This part carries a microscope head sideways along two rails. Sizes are in mm from the optical axis, x along the rails and y to the rear. Below it are two ball carriages at y 52 and 88, each with four M3 threads 3.5 deep on a 20 square. A drive nut's block stands on top and takes M4 screws from below at (0, 114) and (0, 138). On top stands a case 124 square, centred at (0, 40), with M3 screws at x ±53, y -13 and 93; filters turn inside it 4 above this part. A NEMA 14 focus motor stands on top at (44, -41), its screw passing down. A focus guide hangs below on two M3 screws at (14.5, 28) and (25.5, 28), and a sensor on one at (35, 9.5). The light beam is 16 wide. The parts ahead of the carriages weigh under 15 N. 100 a year are made.

A flat plate joins all these neighbours, so the saddle is 6 mm 6061-T6, milled and black anodised against stray light.

It is 124 mm wide under the case and reaches forward to y -60 to carry the focus motor. Behind, it narrows to a 50 mm tail for the nut block. The front part overhangs the nearest carriage screws by 83 mm at the motor. Even with all 15 N there it bends only 15 × 83³ / (3 × 69 000 × 2232) = 0.019 mm, a constant sag that focusing takes up.

The filters pass close above, so the carriage and guide screws are countersunk. Those into the carriages sit 1 mm below the face: an M3 x 8 screw then reaches 3 mm into the 3.5 mm thread without touching bottom. The beam passes an 18 mm hole, and a 22.5 mm hole takes the motor's collar.

CAD program (CadQuery, mm):

```python
"""Saddle."""

import cadquery as cq

SIDES = (-1, 1)
PLATE = 6
BLOCK_FEET = (-12, 12)
NEMA14 = (35, 28, 26)
OPTIC_Y = 272
SCAN_Y = 398
TAIL_X = 25
SCAN_RAILS = (324, 360)
TURRET_R = 40
CASE = 124
CASE_SCREWS = [(x, TURRET_R + y) for x in (-53, 53) for y in (-53, 53)]
FOCUS_AT = (44, -41)
FOCUS_GUIDE = (20, 24, -37)
FOCUS_POST_SCREWS = [(FOCUS_GUIDE[0] + x, FOCUS_GUIDE[1] + 4) for x in (-5.5, 5.5)]
FOCUS_SENSOR = (35, 9.5)
SUNK_IN, SUNK_DEEP = 0.09, 1  # countersunk heads lie this far below the face; deep over the carriages


def square(pitch, centres=((0, 0),)):
    return [(u + i * pitch / 2, v + j * pitch / 2) for u, v in centres for i in SIDES for j in SIDES]


def countersunk(body, points, below=SUNK_IN):
    """Seats of ISO 10642 M3 screws."""
    return body.pushPoints(points).cskHole(2 * 1.7, 2 * (1.12 * 3 + below), 90)


def patch(u, v):
    centre = (sum(u) / 2, sum(v) / 2)
    return cq.Workplane("XY").center(*centre).rect(u[1] - u[0], v[1] - v[0]).extrude(-PLATE)


SADDLE_SCREWS = square(20, [(0, y - OPTIC_Y) for y in SCAN_RAILS])

saddle = (
    patch((-CASE / 2, CASE / 2), (FOCUS_AT[1] - 19, TURRET_R + CASE / 2))
    .union(patch((-TAIL_X, TAIL_X), (0, SCAN_Y - OPTIC_Y + 19)))
    .edges("|Z")
    .fillet(2.5)
    .copyWorkplane(cq.Workplane("XY"))
    .pushPoints([(0, 0)])
    .hole(18)
    .pushPoints([FOCUS_AT])
    .hole(22.5)  # NEMA 14
    .pushPoints(square(NEMA14[2], [FOCUS_AT]))
    .hole(3.4)
    .pushPoints([(0, SCAN_Y - OPTIC_Y + y) for y in BLOCK_FEET])
    .hole(4.5)
    .pushPoints(CASE_SCREWS + [FOCUS_SENSOR])
    .hole(3)
)
saddle = countersunk(saddle, SADDLE_SCREWS, SUNK_DEEP)
saddle = countersunk(saddle, FOCUS_POST_SCREWS)

result = saddle
```
